A turning column robot stands on a round steel drum. This part joins the drum to the concrete floor.

- Drum: 680 mm outside, 10 mm wall, welded on top, concentric with the turning axis.
- Floor: ten M16 anchors, evenly spaced on a 780 mm circle about the same axis, each with a 30 mm washer.
- A gearbox on its mount goes up into the drum from below after welding. Its farthest point lies 280 mm from the axis.
- Its motor sticks out through a window in the drum, 27° wide and open down to this part. The window's middle is at 225°, anticlockwise from the model's x axis as seen from above. On each side of the motor a 10 mm guard plate is welded on top of this part, 80 to 90 mm from the motor's centre line.
- Load: 11 kN of weight, a tilting moment of 6 kNm from any side, and up to 23 kNm of twist when the arm hits its end stop.
- The arm reaches 2 m, so tilt at the floor shows there many times over.
- Dusty hall; 120 a year.

The anchors and the drum fix most of this: a flat ring, laser-cut from S235 so that it welds to the drum without fuss.

The opening is 600 mm, which lets the gearbox past with 20 mm to spare and still leaves 30 mm of plate inside the drum. The outside is 840 mm, 30 mm beyond the anchor circle. The ten holes are 18 mm, the usual clearance for an M16 floor anchor. The two nearest the motor lie 18° either side of its centre line, so their washers clear the guard plates by 15 mm.

Tilting pulls the worst anchor with about 4 × 6,000 / (10 × 0.78) = 3.1 kN. That acts 50 mm outside the drum, on some 214 mm of plate for each anchor, but on only 134 mm for the two beside the motor's window. At 25 mm thick the stress is only 7 MPa, and 11 MPa at those two. I keep the 25 mm for stiffness, since any give here is multiplied at the end of a 2 m arm.

The model, in build123d:

```python
"""Foot."""

import math
from build123d import *

BOTTOM = (Align.CENTER, Align.CENTER, Align.MIN)
TOP = (Align.CENTER, Align.CENTER, Align.MAX)


def polar(radius, angle):
    return radius * math.cos(math.radians(angle)), radius * math.sin(math.radians(angle))


def ring_of(pcd, count, start=0):
    return [polar(pcd / 2, start + k * 360 / count) for k in range(count)]


CLEAR = {4: 4.5, 5: 5.5, 6: 6.6, 8: 9, 10: 11, 12: 13.5, 16: 18}  # clearance holes: ISO 273 medium, but for M16 the 18 that is usual for floor anchors
FOOT_D, FOOT_T, ANCHOR_PCD = 840, 25, 780
DRIVE_ANGLE, ANCHORS = 225, 10
ANCHOR_HOLES = ring_of(ANCHOR_PCD, ANCHORS, DRIVE_ANGLE + 180 / ANCHORS)
FOOT_OPENING_D = 600


def bore(points, d, z, depth=None, way=-1):
    """Holes from the level z, downward or (way 1) upward; right through without a depth."""
    with Locations(*[(x, y, z) for x, y in points]):
        Cylinder(d / 2, depth or 1000, align=TOP if way < 0 else BOTTOM, mode=Mode.SUBTRACT)


with BuildPart() as foot:
    Cylinder(FOOT_D / 2, FOOT_T, align=BOTTOM)
    bore([(0, 0)], FOOT_OPENING_D, FOOT_T)
    bore(ANCHOR_HOLES, CLEAR[16], FOOT_T)

result = foot.part
```
